- Last shaft of a painting robot's wrist: it takes its turn from a bevel gear and drives the tool flange.
- Datum: the point where its axis meets the driving gear's; plus points to the tool.
- Driving gear: 14 straight bevel teeth, module 2.5, same speed, its axis bent 35° from the straight line.
- Bearing: 30 × 55 × 10 mm, at 21 to 31 mm. The mesh must be adjustable along the axis by a few tenths.
- A seal sleeve with a 30 mm bore follows, from 31 to 44 mm. The tool flange then fits over the last 3 mm, in a 30 mm recess 3.2 mm deep, and has to clamp sleeve and bearing.
- Torque: 15 N m steady, 30 N m peak, in both directions. The flange must not slip or shift.
- Runs in grease. 300 a year.

Gear and shaft are one piece. A separate gear would need its own joint in the short space between the mesh and the bearing.

Equal speed asks for 14 teeth here too, on a pitch cone of 72.5°. At the teeth's middle radius the peak torque makes 30 / 0.015 = 2 kN, so the steel is 16MnCr5, case-hardened. A 24 mm recess ends the teeth on the inside. The gear's back lies at 20.5 mm, which leaves 0.5 mm for a shim that sets the mesh.

One 30 mm journal carries bearing, sleeve and flange, and ends at 46.5 mm, 0.7 mm short of the recess's floor. The flange therefore clamps the bearing through the sleeve. A thinner shim moves the shaft toward the tool: if the journal ended at 47 mm, only 0.2 mm short, the flange would land on its end at 0.3 mm or less and leave sleeve and bearing loose. The 0.7 mm is more than the whole shim, so the flange clamps at every setting. It also leaves the flange 2.5 mm of journal to fit over instead of 3 mm: still enough to centre it, as the sleeve's end keeps it square.

Four M5 threads and two 4 mm dowel holes share a 19 mm circle in the end. If the dowels took the peak alone, each would carry 30 / 0.019 = 1.6 kN. Their holes are reamed in one set-up, within 0.02 mm. Hardening stops at the sleeve, so this end stays soft.

CAD program (CadQuery, mm):

```python
"""Twist spindle."""

import math
import cadquery as cq


def polar(radius, angle, centre=(0, 0)):
    return centre[0] + radius * math.cos(math.radians(angle)), centre[1] + radius * math.sin(math.radians(angle))


def ring(diameter, count, start=0.0, centre=(0, 0)):
    return [polar(diameter / 2, start + 360 * k / count, centre) for k in range(count)]


SHIM = 0.5
WRIST_TILT = 35
PRESSURE = math.radians(20)
BEVEL_MODULE, BEVEL_ADDENDUM, BEVEL_DEDENDUM, BEVEL_BACKLASH = 2.5, 2.0, 2.5, 0.1
TWIST_TEETH = 14
CONE = math.radians(90 - WRIST_TILT / 2)  # pitch angle
DISTANCE = BEVEL_MODULE * TWIST_TEETH / 2 / math.sin(CONE)
TIP_RADIUS = DISTANCE * math.sin(CONE) + BEVEL_ADDENDUM * math.cos(CONE)
TIP_Z = DISTANCE * math.cos(CONE) - BEVEL_ADDENDUM * math.sin(CONE)
SHOULDER = 21 - SHIM
END = 46.5  # its end stays clear of the floor of the flange's recess with any shim
EDGE = 0.5
FLANGE_CIRCLE = 19
HOLE_TOP = 47


def flank(height, side):
    """A point of the spherical involute, at a height above the pitch line, in the plane across that line."""
    base = math.asin(math.sin(CONE) * math.cos(PRESSURE))

    def unwound(angle):
        return math.acos(math.cos(angle) / math.cos(base)) / math.sin(base) - math.acos(math.tan(base) / math.tan(angle))

    angle = CONE + math.atan(height / DISTANCE)
    half = (math.pi + BEVEL_BACKLASH / BEVEL_MODULE) / 2 / TWIST_TEETH + unwound(max(angle, base)) - unwound(CONE)
    ray = cq.Vector(side * math.sin(half), math.cos(half), 1 / math.tan(angle))
    pitch_point = cq.Vector(0, DISTANCE * math.sin(CONE), DISTANCE * math.cos(CONE))
    return ray * (DISTANCE**2 / ray.dot(pitch_point))


def tooth_gap():
    """Straight stub bevel teeth: the apex is the origin, the gear lies toward +z."""
    heights = [k / 10 * (BEVEL_DEDENDUM + BEVEL_ADDENDUM + 0.3) - BEVEL_DEDENDUM for k in range(11)]
    left, right = ([flank(h, side) for h in heights] for side in (-1, 1))
    sections = []
    for size in (0.5, 1.25):  # inside and outside the teeth: every line of a flank runs to the apex
        a, b = [p * size for p in left], [p * size for p in right]
        sections.append(cq.Wire.assembleEdges([
            cq.Edge.makeSpline(a),
            cq.Edge.makeLine(a[-1], b[-1]),
            cq.Edge.makeSpline(b[::-1]),
            cq.Edge.makeLine(b[0], a[0]),
        ]))
    return cq.Workplane(obj=cq.Solid.makeLoft(sections, True))


def tapped_hole(size, core, thread_depth, drill_depth):
    r, core_r = size / 2, core / 2
    thread, drill = HOLE_TOP - thread_depth, HOLE_TOP - drill_depth
    return (
        cq.Workplane("XZ")
        .polyline([
            (0, HOLE_TOP), (r, HOLE_TOP), (r, thread), (core_r, thread), (core_r, drill),
            (0, drill - core_r * math.tan(math.radians(20))),
        ])
        .close()
        .revolve(360, (0, 0), (0, 1))
    )


# The blank has its tip cone at the low end
spindle = (
    cq.Workplane("XZ")
    .polyline([
        (TIP_RADIUS, TIP_Z),
        (TIP_RADIUS, SHOULDER - EDGE),
        (TIP_RADIUS - EDGE, SHOULDER),
        (15, SHOULDER),
        (15, END - EDGE),
        (15 - EDGE, END),
        (0, END),
        (0, 9),
        (12, 9),
        (12, 12 * TIP_Z / TIP_RADIUS),
    ])
    .close()
    .revolve(360, (0, 0), (0, 1))
)

# A quarter pitch off, so that two like gears mesh face to face
gap = tooth_gap()
for k in range(TWIST_TEETH):
    spindle = spindle.cut(gap.rotate((0, 0, 0), (0, 0, 1), 360 * (k + 0.25) / TWIST_TEETH))

flange_screw = tapped_hole(5, 4.2, 10.6, 12.2)
for x, y in ring(FLANGE_CIRCLE, 4, 45):
    spindle = spindle.cut(flange_screw.translate((x, y, 0)))

flange_dowel = tapped_hole(4, 3.9, 6.5, 7.1)
for x, y in ring(FLANGE_CIRCLE, 2):
    spindle = spindle.cut(flange_dowel.translate((x, y, 0)))

result = spindle
```
